A field carrier's wheel throws mud at the open side of the column behind it, where rails and a lift screw run. This part closes that side.

Datum: column centreline, at the axle's middle height, on the column's rear edges.

- The column's two edges are 10 mm thick, centred at x ±207 mm, with M5 threads at heights 250 and 520 mm. The column ends at 552 mm.
- The axle housing, 204 mm in diameter, passes through this plane and travels 150 mm up and down.
- An outer cover's flanks stand 590 mm apart inside, from 230 mm upwards.
- The tyre's flank runs 16 mm in front of the plane. Nothing may touch it.
- Removable for service without taking off the column.
- Four per carrier, 400 a year.

Only 16 mm separates column and tyre, which rules out a box or ribs. A flat 2 mm plate of 5052-H32 leaves 14 mm, and about 11 mm over low screw heads. Laser cutting gives the outline directly.

The plate is 582 mm wide at the top, so it closes the column and also the gaps out to the cover's flanks, with 4 mm a side. It ends level with the column's top.

The axle housing decides the lower edge. At full height its top is at 150 + 102 = 252 mm. The notch is 238 mm wide and reaches 270 mm, which leaves 17 mm at each side and 18 mm above; its upper corners have 60 mm radii. Two tongues beside it run down to 170 mm; below them the column stays open.

Four 5.5 mm holes match the column's threads. Edges are broken before powder coating, so the paint holds there.

The model, in CadQuery:

```python
"""Guard. Closes the column toward the tyre.

The origin lies on the column's centreline at floor level, 330 below the axle's middle height.
The column's rear edges lie at y = 106, and the tyre beyond them toward -y.
"""

import cadquery as cq

CLEAR = {3: 3.4, 4: 4.5, 5: 5.5, 6: 6.6, 8: 9, 10: 11, 12: 13.5, 16: 17.5, 18: 19}


def mirrored(half):
    """A whole outline from its half at +x."""
    return [*half, *[(-x, *rest) for x, *rest in reversed(half)]]


SKIN = 2  # thickness of the aluminium sheet
HEAD_Z = 892
COLUMN_HALF = 212
COLUMN_IN = 106
COLUMN_WALL = 10
GUARD_SCREWS = [(x, z) for x in (COLUMN_WALL / 2 - COLUMN_HALF, COLUMN_HALF - COLUMN_WALL / 2) for z in (580, 850)]
SHROUD_KNEE = 560
NOTCH_TOP = 600
GUARD = mirrored([(119, NOTCH_TOP), (119, 500), (200, 500), (291, SHROUD_KNEE), (291, HEAD_Z - 10)])
GUARD_PLANE = cq.Workplane("XZ", origin=(0, COLUMN_IN, 0))

# sheet with rounded corners, the notch's upper ones wider
guard = (
    GUARD_PLANE.polyline(GUARD).close().extrude(SKIN)
    .edges("|Y").filter(lambda e: abs(e.Center().z - NOTCH_TOP) > 1).fillet(8)
    .edges("|Y").filter(lambda e: abs(e.Center().z - NOTCH_TOP) < 1).fillet(60)
)

# screw holes
screws = GUARD_PLANE.pushPoints(GUARD_SCREWS).circle(CLEAR[5] / 2).extrude(SKIN)

result = guard.cut(screws)
```
